We need the pin that brings one phase, or earth, into a small servo motor. It sits in a plastic block 3.5 mm thick, in a plain 2.57 mm hole. Take the block's rear face as zero. From the front comes the cable's plug, whose socket grips a 2 mm round pin reaching to 12 mm. From behind comes a stranded lead of 0.5 mm², to be soldered before the block is fitted; the heat should stay off the plastic. The next pin is 7 mm away, and the voltage between them is that of a 200 V drive. Each pin must carry 2.5 A continuously and 8.5 A in peaks, and must not move when the plug is pushed on or pulled off. Four go into each motor, 80,000 a year.

At 80,000 a year a turned pin wastes time and brass, so this one is cold-headed from C260 wire and tinned for soldering. The 2 mm pin has 3.1 mm² of section, and 2.5 A is only 0.8 A/mm².

The body is 2.6 mm across, 0.03 more than its hole, and presses in from the front. A collar, 3.8 mm across and 0.8 thick, lands on the block's front face and takes the plug's push. It leaves 3.2 mm to the next collar. Against the plug's pull a smooth body would have only its press, and the moulded hole's tolerance and the heat of soldering can use up those 0.03 mm. So the body has a rolled cross knurl, 2.75 mm across, from 0.5 to 3 mm within the block, with five rows of 16 teeth. It bites 0.09 mm a side into the plastic, and still 0.075 mm where those 0.03 mm are gone.

The body runs on 3.5 mm behind the block and ends in a solder cup, bored 1.5 mm for the strands. The cup's floor lies 1 mm behind the block, so the solder stays outside the plastic. The pin's tip narrows by 0.4 mm a side over 0.8 mm, to find its socket.

CAD program (CadQuery, mm):

```python
"""Power contact."""

import cadquery as cq

BLOCK_T = 3.5
CONTACT_D, CONTACT_L, CONTACT_COLLAR, CUP_D, CUP_L, CUP_BORE, CUP_FLOOR = 2, 12, (3.8, 0.8), 2.6, 3.5, 1.5, -1
KNURL_D, KNURL_FROM, KNURL_TO, KNURL_ROWS, KNURL_TEETH, KNURL_GROOVE = 2.75, 0.5, 3, 5, 16, 0.25  # rolled: the grooves along the pin yield the metal of the teeth

COLLAR_R, COLLAR_TOP = CONTACT_COLLAR[0] / 2, BLOCK_T + CONTACT_COLLAR[1]  # the collar takes the plug's push, the knurl in the block its pull
KNURL_PITCH = (KNURL_TO - KNURL_FROM) / KNURL_ROWS
KNURL_PROFILE = [(d / 2, KNURL_FROM + KNURL_PITCH * (k + t)) for k in range(KNURL_ROWS) for d, t in ((CUP_D, 0), (KNURL_D, 0.2), (KNURL_D, 0.8))]
CONTACT_PROFILE = [(0, CUP_FLOOR), (CUP_BORE / 2, CUP_FLOOR), (CUP_BORE / 2, -CUP_L), (CUP_D / 2 - 0.2, -CUP_L), (CUP_D / 2, 0.4 - CUP_L),
                   *KNURL_PROFILE, (CUP_D / 2, KNURL_TO), (CUP_D / 2, BLOCK_T),
                   (COLLAR_R, BLOCK_T), (COLLAR_R, COLLAR_TOP), (CONTACT_D / 2, COLLAR_TOP),
                   (CONTACT_D / 2, CONTACT_L - 0.8), (CONTACT_D / 2 - 0.4, CONTACT_L), (0, CONTACT_L)]

grooves = (
    cq.Workplane("XY")
    .workplane(offset=KNURL_FROM)
    .polarArray(KNURL_D / 2, 0, 360, KNURL_TEETH)
    .polygon(4, KNURL_GROOVE * 2 ** 0.5)
    .extrude(KNURL_TO - KNURL_FROM)
)

result = (
    cq.Workplane("XZ")
    .polyline(CONTACT_PROFILE)
    .close()
    .revolve(360, (0, 0, 0), (0, 1, 0))
    .cut(grooves)  # parts the knurl's rings into teeth
)
```
